An idle front wheel of a small robot is built from two plates, and this piece joins them to a cross-shaped axle that a pupil can pull out by hand. Distances count from the wheel's middle plane: the frame's face is 16.1 mm inboard, the axle, 4.8 mm across with 1.8 mm arms, comes through it and ends 0.2 mm inboard, the plates have a common hexagonal bore 8.1 mm across flats between their outer faces at 9.5 mm on each side, and a cap on the outboard face reaches in to 7.7 mm and holds a 2.2 mm thread-forming screw whose tapering point, 1.8 mm long, comes to 2.7 mm outboard. The wheel brings 1.5 N at the middle plane, and 100,000 pieces are needed a year.

Axle and screw come from opposite ends, so the piece is a moulded ABS stem with a blind hole at each end and a 1.2 mm web between them. The hexagon, 8 mm across flats, reaches into both plates and turns with them. A flange 16 mm across bears on the inboard plate.

The stem stops at 7.4 mm, 0.3 mm short of the cap. The screw therefore clamps the plates between cap and flange instead of pulling the cap against the stem. It reaches 4.7 mm into a 1.8 mm hole, but the last 1.8 mm is its point, which leaves 2.9 mm of full thread. That is short for a screw in ABS, where twice the diameter, 4.4 mm, is usual. The wheel's 1.5 N rests on the hexagon; what pulls at the screw is a hand that draws the wheel off its axle. With ABS at about 20 MPa in shear, the thread holds some π x 2.2 x 2.9 x 20 = 400 N, far more than that pull. Overtightening can still strip it, so the screwdriver's torque must be limited.

The cross hole is 16 mm deep and supports the axle right up to the wheel's middle, where the load acts. Its draft leaves it wide at the mouth and 0.05 mm tight on the arms at the floor, a grip that a hand can undo. The foot ends 0.2 mm short of the frame, so the wheel turns freely. Nothing stops it there: the axle's end is still 0.3 mm from the hole's floor, so a wheel pressed on until it stops rubs on the frame, and must be drawn back by those 0.2 mm. A chamfer leads the hexagon into the plates.

The model, in OpenSCAD:

```openscad
// Coupling. Takes the cross axle at one end and the wheel's screw at the other.

$fn = 96;

M = 8;  // one module, the hole pitch
PLAY = 0.1;  // each face stands this far inside the grid
HALF = M / 2 - PLAY;
HOLE_D = 4.9;
AXLE_ARM = 1.8;
SOCKET_GRIP = 0.05;  // of a cross hole on its axle, at the floor of a blind one
LEAD_IN = 0.4;
DRAFT = 0.6;
PILOT_D = 1.8;
SIDE_Y = 7 * M;
CASTOR_Y = 76;
DISH = 9.5;
COUPLING_HEX = 8;
COUPLING_TOP = 7.4;
COUPLING_FOOT = SIDE_Y + M / 2 + PLAY - CASTOR_Y;
socket = SIDE_Y + 2.5 * M + PLAY - CASTOR_Y;
nose = COUPLING_HEX / 2 - LEAD_IN;
eps = 0.01;

// What the draft takes over that depth.
function lean(depth) = depth * tan(DRAFT);

// Half a drafted width d between two heights; it narrows toward the end
// and runs on past the start by over.
function half_profile(d, start, end, over = 0) =
    let (first = start - sign(end - start) * over)
    [
        [0, first],
        [d / 2 + lean(over), first],
        [d / 2 - lean(abs(end - start)), end],
        [0, end]
    ];

module drafted_round(d, start, end, over = 0) {
    rotate_extrude()
        polygon(half_profile(d, start, end, over));
}

module drafted_slab(width, length, start, end, over = 0) {
    rotate([90, 0, 0])
        linear_extrude(length, center = true)
            union() {
                polygon(half_profile(width, start, end, over));
                mirror([1, 0]) polygon(half_profile(width, start, end, over));
            }
}

module drafted_hexagon(flats, start, end) {
    height = end - start;
    translate([0, 0, start])
        cylinder(
            h = height,
            r1 = flats / 2 / cos(30),
            r2 = (flats / 2 - lean(height)) / cos(30),
            $fn = 6
        );
}

// A cross hole, open at the start, whose draft grips the axle at the end.
module cross_hole(start, end, grip) {
    depth = end - start;
    across = HOLE_D + 2 * lean(depth);
    arm = AXLE_ARM - grip + 2 * lean(depth);
    intersection() {
        drafted_round(across, start, end, eps);
        union()
            for (turn = [0, 90])
                rotate([0, 0, turn])
                    drafted_slab(arm, 2 * across, start, end, eps);
    }
}

difference() {
    union() {
        drafted_round(2 * M, -DISH, -DISH - 1.6);
        drafted_round(2 * HALF, -DISH - 1.6, COUPLING_FOOT);
        drafted_hexagon(COUPLING_HEX, -DISH, COUPLING_TOP);
    }
    rotate_extrude()
        polygon([
            [nose - eps, COUPLING_TOP + eps],
            [nose + 2, COUPLING_TOP + eps],
            [nose + 2, COUPLING_TOP - 2]
        ]);
    cross_hole(COUPLING_FOOT, socket, SOCKET_GRIP);
    drafted_round(PILOT_D, COUPLING_TOP, socket + 1.2, eps);
}
```
